This is the outer cylinder of the last of three valves in a flugelhorn. Heights are from the outlet's axis; angles are seen from above, anticlockwise from the outlet.

- A 16.97 mm piston slides in it on oil and must seal against 0.2 bar. It reaches from -10 to +44 at rest and moves down 15 mm.
- Four air tubes, 11.45 mm outside, join it: at 0° height 0, 180° height +5, 270° height 0 and 315° height +18.
- A spacer with a 9.5 mm radius end meets it at 180°, height +36.5.
- A 19.05 mm bore extension tube slips over its top from +41.5 up.
- The valve guide lies on its top rim at +47.5. The guide's tooth, 2 mm wide and 2 mm high, points down at 180° and must stop it turning.
- A hand-tightened bottom cap, threaded 19 × 0.5 mm inside, comes to rest with its rim at -29.
- All tubes are joined with heat. 400 a year.

Sealing on an oil film needs a true bore, and the heat of joining four tubes will distort it. So the bore is finished last: the casing is turned and threaded from C260 brass tube, notched on the mill and ported in a jig, then reamed and honed to 17 mm once the block is brazed. That leaves 0.03 mm of clearance and asks for one straight bore from end to end.

The body is 19 mm outside, a 1 mm wall. The ports are 11.5 mm, which leaves 0.05 mm for braze. The length of 80.5 mm reaches from -33 to the guide's seat and leaves 8 mm below the pressed piston.

At the foot, a 4 mm thread with a relief ends at a 20.6 mm bead, which stops the cap. At the top, a notch 2.2 mm wide and 2 mm deep lets the guide's tooth stand on its floor. A 0.2 mm bevel leads the piston in.

The model, in CadQuery:

```python
"""Third casing. Here z = 0 is its foot, 33 mm below the outlet's axis; the outlet looks along +X."""

import math

import cadquery as cq

WALL = 0.5
SLEEVE_D = 12.5
SLEEVE_BORE = SLEEVE_D - 2 * WALL
EDGE = 0.3
RELIEF = 1
LEAD_IN = 0.2  # close fits go in over a broken edge, or over this where the wall is thin or the lap short
FINE_PITCH = 0.5
PORT_Z, STEP, RISE = 120, 5, 18  # the low ports; the high through port and the upper slide port above them
BEARINGS = ((180, 0, 225), (0, 180, 270), (180, 0, 315))  # of the high, the low and the upper port of each valve
CASING_D, CASING_BORE, CASING_Z, CASING_L = 19, 17, 87, 80.5
BEAD_D, BEAD_H = 20.6, 1  # the bottom cap screws up against this bead
CAP_SPIGOT = 4
LUGS = (3, 2)
GUIDE_PLAY = 0.2
NOTCH = 2


def outline(*points):
    """Half the section of a round piece, from (diameter, height) points."""
    return cq.Workplane("XZ").polyline([(d / 2, z) for d, z in points]).close()


def stud(d, pitch, length, z=0):
    """Outline points of a thread that hangs from a shoulder at z, with its chamfer and relief."""
    root, neck = d - 1.4 * pitch, z - RELIEF
    return (0, z - length), (root, z - length), (d, z - length + 0.7 * pitch), (d, neck), (root, neck), (root, z)


def drum(d, low, high, edge=EDGE):
    """Outline points of a cylinder with both edges broken."""
    return (d - 2 * edge, low), (d, low + edge), (d, high - edge), (d - 2 * edge, high)


def ports(valve):
    """The high and low through ports, and the lower and upper slide ports, each looking outward."""
    high, low, upper = BEARINGS[valve]
    planes = []
    for a, z in ((high, STEP), (low, 0), (270, 0), (upper, RISE)):
        c, s = math.cos(math.radians(a)), math.sin(math.radians(a))
        planes.append(cq.Plane(origin=(0, 0, z), xDir=(-s, c, 0), normal=(c, s, 0)))
    return planes


valve = 2

bead = CAP_SPIGOT + BEAD_H
part = outline(
    (CASING_BORE, 0), *stud(CASING_D, FINE_PITCH, CAP_SPIGOT, CAP_SPIGOT)[1:], (BEAD_D, CAP_SPIGOT),
    *drum(BEAD_D, 0, bead)[2:], (CASING_D, bead), (CASING_D, CASING_L),
    (CASING_BORE + 2 * LEAD_IN, CASING_L), (CASING_BORE, CASING_L - LEAD_IN),
).revolve(360, (0, 0, 0), (0, 1, 0))

for port in ports(valve):
    hole = cq.Workplane(port).circle(SLEEVE_BORE / 2).extrude(CASING_D)
    part = part.cut(hole.translate((0, 0, PORT_Z - CASING_Z)))

notch = cq.Workplane(origin=(-CASING_BORE / 2, 0, CASING_L)).box(4, LUGS[1] + GUIDE_PLAY, 2 * NOTCH)
part = part.cut(notch)

result = part
```
